At the end of a small air valve's spool, this part carries a rubber ring, 2 mm thick, 9 mm outside and 4.2 mm bore, and closes a 7 mm hole with it. The hole ends in the flat floor of a 12.5 mm bore. Measured from that floor with the valve shut, the spool's end face, 5.2 mm across with an M2.5 thread 7 mm deep, stands 0.1 mm inside the hole, and the ring's back lies 1.7 mm outside it. A spring and the air pull the part onto its seat with about 48 N; it opens by 3 mm, and air from a throttled 5.5 bar supply then flows out past it. Every gripper has one, so 400 are made a year.

The ring must sit square and central on a 7 mm hole. I turn the disc from brass C360 and cut its spigot, the face for the rubber and the screw hole in one chucking.

The disc is 10 mm across, so it backs the whole 9 mm ring and leaves 1.25 mm all round for the air in the 12.5 mm bore. It is 4 mm thick.

A spigot of 4.2 mm fits the ring's bore. It is 1.8 mm long, 0.2 mm less than the rubber's thickness. When the M2.5 screw draws the spigot against the spool's end, the spool's wider rim pinches the rubber by just that much. The screw clamps metal on metal, so it can be tightened fully without crushing the ring. The 2.6 mm hole fits the screw closely and keeps the disc central.

The part in OpenSCAD (millimetres):

```openscad
// Blow off disc.
//
// z = 0 is the face that backs the rubber ring; the spigot points to -z, toward the spool.
// With the valve shut, the flat floor round the 7 mm hole lies at z = -1.7.

$fn = 96;

EDGE_BREAK = 0.3;
DISC_D = 10;
DISC_T = 4;
SPIGOT_D = 4.2;
SPIGOT_L = 1.8;
DISC_HOLE = 2.6;
eps = 0.01;

// Revolves a profile whose ends are closed to the axis.
module solid_round(profile) {
    rotate_extrude()
        polygon(concat(
            [[0, profile[0][1]]],
            profile,
            [[0, profile[len(profile) - 1][1]]]
        ));
}

function disc_profile() =
    let (r = DISC_D / 2, spigot = SPIGOT_D / 2) [
        [spigot - EDGE_BREAK / 3, -SPIGOT_L],
        [spigot, EDGE_BREAK - SPIGOT_L],
        [spigot, 0],
        [r, 0],
        [r, DISC_T - EDGE_BREAK],
        [r - EDGE_BREAK, DISC_T]
    ];

module disc() {
    difference() {
        solid_round(disc_profile());
        translate([0, 0, -SPIGOT_L - eps])
            cylinder(d = DISC_HOLE, h = DISC_T + SPIGOT_L + 2 * eps);
    }
}

disc();
```
